- Stiffens the floor of a shaker's sliding tray from side to side. Two lie under the floor, 135 mm apart.
- The floor is 1.52 mm stainless, 531 mm wide and 352 mm from front to back, and hangs by its two sides.
- The drive stands on the floor and is held from below by M5 screws, heads 2.75 mm high: at ±110 mm from the tray's middle over the front beam, ±45 mm over the rear one.
- Each beam carries 95 N through its two screws.
- A drip pan's rim is 31 mm below the floor.
- Taken out, the shaker is set down on a bench, and the screw heads must not touch it.
- Warm, damp chamber, up to 100 °C, wiped with ethanol.
- 1,200 a year; one piece for both places, please.

The floor alone can't carry the drive: 352 mm of 1.52 mm sheet has a second moment of only 103 mm⁴. A channel of the same sheet, 30 mm wide and 20 mm deep, has about 4,100.

The rear beam is the worse one, with its loads near the middle: 48 N × 220 mm over 300 mm³ is 35 MPa, with a sag of about 0.4 mm.

The channel's back is spot welded to the floor and its legs point down. They serve as the shaker's feet, keep the screw heads nearly 16 mm off the bench and leave 11 mm above the drip pan. Their ends are cut off at 45°, 8 mm, so no sharp corner meets a hand or the bench.

It is 525 mm long, laser-cut and folded in 304. All four 5.5 mm holes are in every beam, so one piece fits front and rear.

The part in FreeCAD (millimetres):

```python
"""Tray beam, drawn upside down: its back, which meets the tray's floor, is at z = 0 and its legs point up."""

import FreeCAD as App
import Part
from FreeCAD import Vector

STOUT = 1.52
TRAY_X = 265.5
BEAM_W = 30
BEAM_H = 20
BASE_SCREWS = [(-110, -80), (110, -80), (-45, 55), (45, 55)]
LENGTH = 2 * (TRAY_X - 2 * STOUT)


def rounded_block(width, z, r):
    """A block along x from height z up, with its two long bottom edges rounded."""
    block = Part.makeBox(LENGTH, width, BEAM_H, Vector(-LENGTH / 2, -width / 2, z))
    bottom = [e for e in block.Edges
              if abs(e.CenterOfMass.x) < 1e-3 and abs(e.CenterOfMass.z - z) < 1e-3]
    return block.makeFillet(r, bottom)


# The inside radius of the bends is the sheet's thickness
beam = rounded_block(BEAM_W, 0, 2 * STOUT).cut(rounded_block(BEAM_W - 2 * STOUT, STOUT, STOUT))

# Top corners of the flanges, at both ends
corners = [e for e in beam.Edges
           if abs(e.CenterOfMass.z - BEAM_H) < 1e-3
           and abs(abs(e.CenterOfMass.x) - LENGTH / 2) < 1e-3]
beam = beam.makeChamfer(8, corners)

holes = [Part.makeCylinder(5.5 / 2, BEAM_H, Vector(x, 0, -BEAM_H / 2)) for x, _ in BASE_SCREWS]
beam = beam.cut(holes)

result = beam
Part.show(result)
```
